- Keeps the still axle of a hub motor from turning or sliding in its block, under the side rail of a 110 kg robot.
- Datum: the axle's axis, at the middle of the block.
- Axle: 16 mm, with a flat facing down, 6.5 below the axis and 9.3 wide. The block supports it over 40 mm.
- Block: underside 6 below the axis, 40 wide along the axle and 74 across it. It has four M6 threads, 10 to each side along the axle and 14 to each side across it.
- The motor's turning cover begins 23.5 outboard of the datum.
- Motor torque: 12 N m peak, in both directions.
- Wheel load: about 410 N upwards, 53.5 outboard of the datum.
- Indoor dust, no water. Twenty a year.

The flat stands 0.5 mm proud of the block. A plain plate across it therefore touches the axle first, and all the screw force goes into the axle.

To turn, the axle must lift the plate on one edge of the flat, 4.6 mm from the middle: 12 N m / 4.6 mm = 2.6 kN. The wheel's load adds 410 x 33.5 / 20 = 690 N. Four M6 screws at 2 kN each press with 8 kN.

That force bends the plate between screws 28 mm apart. At 8 mm thick and 39 wide the stress is 4,000 x 11.7 / (39 x 8² / 6) = 112 MPa, well within 6061-T6.

The screws must therefore be tightened to 0.2 x 6 mm x 2 kN = 2.4 N m, and the assembly sheet must say so. The usual 10 N m for M6 would pull with 8.3 kN each: about 470 MPa, which bends the plate for good, as 6061-T6 yields at about 275.

It is 39 mm along the axle, which leaves 4 mm to the turning cover, and 48 across, which puts 10 mm of metal beyond the screw centres. 

A flat outline with four holes needs only the laser and tumbling.

The model, in CadQuery:

```python
"""Axle clamp: x runs along the axle. z = 0 is the underside, 14.5 below the axle's axis, and the top lies on the axle's flat."""

import cadquery as cq

PROFILE = 40
PROFILE_R = 4
CLEAR = {2.5: 2.9, 3: 3.4, 4: 4.5, 5: 5.5, 6: 6.6, 8: 9}  # clearance holes, ISO 273 medium
CLAMP_T = 8
CLAMP_X = 20
CLAMP_Y = 28
CLAMP_THREAD = 6
CLAMP_L = 48

result = (
    cq.Workplane("XY")
    .rect(PROFILE - 1, CLAMP_L)
    .extrude(CLAMP_T)
    .edges("|Z")
    .fillet(PROFILE_R)
    .workplane(offset=CLAMP_T, origin=(0, 0, 0))
    .rarray(CLAMP_X, CLAMP_Y, 2, 2)
    .hole(CLEAR[CLAMP_THREAD])
)
```
